A reduction gear in a servo has to turn above and around a fixed boss. Design the wheel; heights are from its lower face.
- Driver: 11 teeth, module 0.5, 25°, profile shift +0.2, at 13.5 mm centres, with teeth from −0.5 to 2.5 mm.
- Fixed boss on this axis: it reaches a radius of 5.0 mm up to 1.7 mm high, then Ø5.8 up to 6.3 mm.
- Output: a steel pinion whose toothed end (11 teeth of module 0.5, 25°, profile shift +0.2, turned down to Ø5.7) occupies 6.5 to 9.7 mm and must be driven without slip.
- Neighbours: another gear's teeth come within 8.5 mm of this axis from 2.6 mm upward; a wheel passes overhead at 10.2 mm.
- Stall torque 0.33 N m, both ways; greased.
- Quantity: 20,000 a year.

The driver works low down and the pinion sits high up, with a fixed boss between them. That makes the wheel a top hat: a toothed rim below, a sleeve round the boss and a thick crown that grips the pinion.

The rim is 2.2 mm thick, which keeps it under the neighbouring teeth. The centres give 54 − 11 = 43 teeth, with a shift of −0.2. The sleeve is 13 mm outside and 10.6 inside: 0.3 mm clear of the boss, 2 mm clear of the neighbour, with a 1.2 mm wall.

The crown is 3.2 mm thick. Its hole is broached for the pinion's 11 teeth with 0.04 mm of press, so the flanks carry the torque.

Tooth force is 0.33 / 0.01075 m = 31 N, which brass bears. It also makes the deep hollow easy to turn. Rim and hole are cut in one chucking, then the teeth are hobbed.

CAD program (CadQuery, mm):

```python
"""Second wheel. The top hat, which stands over the fixed boss."""

from math import acos, cos, pi, radians, sin, tan
import cadquery as cq


class Gear:
    def __init__(self, module, teeth, shift, backlash=0.0, pressure_angle=20):
        self.module = module
        self.teeth = teeth
        self.shift = shift
        self.backlash = backlash
        self.pressure_angle = pressure_angle


LEAD_IN = 0.3
PINION_2 = Gear(0.5, 11, 0.2, 0.025, 25)
WHEEL_2 = Gear(0.5, 43, -0.2, 0.075, 25)
CENTRE_PIN_L = 20
PIN_END_PLAY = 0.5
BUSH_L = 2.4
LOWER_BUSH_Z = 36.0
PIN_CEILING_Z = LOWER_BUSH_Z + CENTRE_PIN_L + PIN_END_PLAY
UPPER_BUSH_Z = PIN_CEILING_Z - BUSH_L
FLOAT = 0.1
WHEEL_GAP = 0.5
SPIGOT_PRESS = 0.04
GEAR_EDGE = 0.2
WHEEL_1_T, WHEEL_2_T, WHEEL_3_T = 1.6, 2.2, 3.2
SPIGOT_2_D = 5.7
SPIGOT_2_L = 3.2
PINION_2_L = SPIGOT_2_L + WHEEL_GAP + WHEEL_3_T
HAT_D, HAT_BORE = 13.0, 10.6
GEAR_1_Z = LOWER_BUSH_Z + BUSH_L + FLOAT
PINION_2_Z = UPPER_BUSH_Z - FLOAT - PINION_2_L
WHEEL_2_Z = GEAR_1_Z + WHEEL_1_T + WHEEL_GAP


def turned(profile):
    """A profile of (radius, z) revolved about z."""
    return cq.Workplane("XZ").polyline(profile).close().revolve(360, (0, 0, 0), (0, 1, 0))


def polar(radius, angle):
    return radius * cos(angle), radius * sin(angle)


def tip_d(gear):
    return gear.module * (gear.teeth + 2 + 2 * gear.shift)


def root_d(gear):
    return gear.module * (gear.teeth - 2.5 + 2 * gear.shift)


def base_d(gear):
    return gear.module * gear.teeth * cos(radians(gear.pressure_angle))


def half_tooth(gear, radius):
    """Half the angle that an involute tooth takes at that radius."""
    at_pitch, here = radians(gear.pressure_angle), acos(min(base_d(gear) / 2 / radius, 1))
    thickness = gear.module * (pi / 2 + 2 * gear.shift * tan(at_pitch)) - gear.backlash
    return thickness / (gear.module * gear.teeth) + tan(at_pitch) - at_pitch - tan(here) + here


def tooth_gaps(gear, height):
    """What the hob takes from a blank."""
    root, tip, pitch = root_d(gear) / 2, tip_d(gear) / 2 + 0.02, 2 * pi / gear.teeth
    middle = root + 0.4 * (tip - root)
    foot, flank, head = (half_tooth(gear, r) for r in (root, middle, tip))
    gaps = cq.Workplane("XY").circle(tip_d(gear) / 2 + 1).moveTo(*polar(tip, -head))
    for k in range(gear.teeth):
        tooth, following = k * pitch, (k + 1) * pitch
        gaps = (
            gaps.lineTo(*polar(tip, tooth + head))
            .threePointArc(polar(middle, tooth + flank), polar(root, tooth + foot))
            .threePointArc(polar(root, tooth + pitch / 2), polar(root, following - foot))
            .threePointArc(polar(middle, following - flank), polar(tip, following - head))
        )
    return gaps.close().extrude(height)


def pilot_d(pinion):
    """The drilled hole that a wheel's broach starts from."""
    return round(root_d(pinion) + 0.4, 1)


def toothed_hole(pinion, spigot_d, height):
    """The broached hole that grips a pinion's toothed spigot by its tips and flanks."""
    inner, outer = pilot_d(pinion) / 2 - 0.1, (spigot_d - SPIGOT_PRESS) / 2
    foot, head = half_tooth(pinion, inner) + 0.02 / inner, half_tooth(pinion, outer) + 0.02 / outer
    way = (
        cq.Workplane("XY")
        .moveTo(*polar(outer, -head))
        .lineTo(*polar(inner, -foot))
        .lineTo(*polar(inner, foot))
        .lineTo(*polar(outer, head))
        .threePointArc((outer, 0), polar(outer, -head))
        .close()
        .extrude(height)
    )
    hole = cq.Workplane("XY").circle(pilot_d(pinion) / 2).extrude(height)
    for k in range(pinion.teeth):
        hole = hole.union(way.rotate((0, 0, 0), (0, 0, 1), k * 360 / pinion.teeth))
    return hole


def band(diameter, z0, z1, edge=GEAR_EDGE):
    """The outside of a turned disc with both edges broken."""
    r = diameter / 2
    return [(r - edge, z0), (r, z0 + edge), (r, z1 - edge), (r - edge, z1)]


HAT_CEILING = PINION_2_Z - WHEEL_2_Z
HAT_H = HAT_CEILING + SPIGOT_2_L
HAT_OUTLINE = [*band(tip_d(WHEEL_2), 0, WHEEL_2_T), (HAT_D / 2, WHEEL_2_T), (HAT_D / 2, HAT_H - LEAD_IN), (HAT_D / 2 - LEAD_IN, HAT_H)]
HAT_HOLLOW = [(HAT_BORE / 2 + LEAD_IN, 0), (HAT_BORE / 2, LEAD_IN), (HAT_BORE / 2, HAT_CEILING)]

result = (
    turned([*HAT_OUTLINE, (0, HAT_H), (0, HAT_CEILING), *reversed(HAT_HOLLOW)])
    .cut(tooth_gaps(WHEEL_2, WHEEL_2_T))
    .cut(toothed_hole(PINION_2, SPIGOT_2_D, HAT_H))
)
```
